Shrink film needs small vent holes, 12 to 16 mm apart, so that air can leave the pack. The film runs between two wheels on parallel 12 mm shafts 36.1 mm apart, and turns them with a pull of about 5 N. The mating wheel is 36 mm in diameter, with a groove 2 mm wide and 5 mm deep at mid-width. This part is the other wheel, and carries bought steel needles, 1 mm in diameter and 12 mm long with 3.5 mm points. It must turn freely on its fixed, chromed shaft without lubrication; rubber rings beside it keep it in place endways. Two per machine make 600 a year.

The wheel is 35.6 mm in diameter, 0.4 mm less than its mate, which leaves 36.1 - 17.8 - 18 = 0.3 mm for the film between them. Eight needles round the rim give π x 35.6 / 8 = 14 mm between holes.

Each needle sits in a radial hole 1.1 mm in diameter and 7.8 mm deep, at mid-width. That leaves 4.2 mm standing out, so the whole point goes through the film and still clears the groove's floor by about 1 mm. The 0.1 mm of play is room for epoxy.

The material has to run dry on the shaft and also hold glue. Acetal slides well but bonds poorly; cast nylon does both well enough at this load. I turn and bore the wheel in one chucking, so that rim and bore are concentric and the small gap to the mating wheel stays even. The bore is 12.1 mm, the wheel 21 mm wide, and the rim has 1 mm chamfers so that its edges don't mark the film. The needle holes are drilled in an indexing jig.

The rim is smaller than its mate's because cast nylon takes up moisture and grows by about 0.6% between dry and ordinary room air. At the rim that is 18 x 0.006 = 0.11 mm, more than the 0.1 mm that a wheel of 36 mm would leave for the film. At 35.6 mm the gap is 0.3 mm dry and about 0.2 mm in use.

CAD program (OpenSCAD, mm):

```openscad
// Pin wheel.

$fn = 96;

PERFORATOR_D = 35.6;  // dry; the nylon grows in room air
PERFORATOR_W = 21;
FILM_SHAFT_D = 12;
NEEDLES = 8;
NEEDLE_HOLE = 1.1;
NEEDLE_ROOT = 10;
eps = 0.1;

// A round of diameter d, centred along Z. lead chamfers both ends, and mouth the bore's.
module turned(d, width, bore, lead, mouth) {
    r = d / 2;
    b = bore / 2;
    z = width / 2;
    rotate_extrude()
        polygon([
            [r - lead, -z], [r, -z + lead],
            [r, z - lead], [r - lead, z],
            [b + mouth, z], [b, z - mouth],
            [b, -z + mouth], [b + mouth, -z]
        ]);
}

difference() {
    turned(PERFORATOR_D, PERFORATOR_W, bore = FILM_SHAFT_D + 0.1, lead = 1, mouth = 0.2);

    for (k = [0 : NEEDLES - 1])
        rotate([0, 0, 180 / NEEDLES + k * 360 / NEEDLES])
            translate([NEEDLE_ROOT, 0, 0])
                rotate([0, 90, 0])
                    cylinder(d = NEEDLE_HOLE, h = PERFORATOR_D / 2 - NEEDLE_ROOT + eps);
}
```
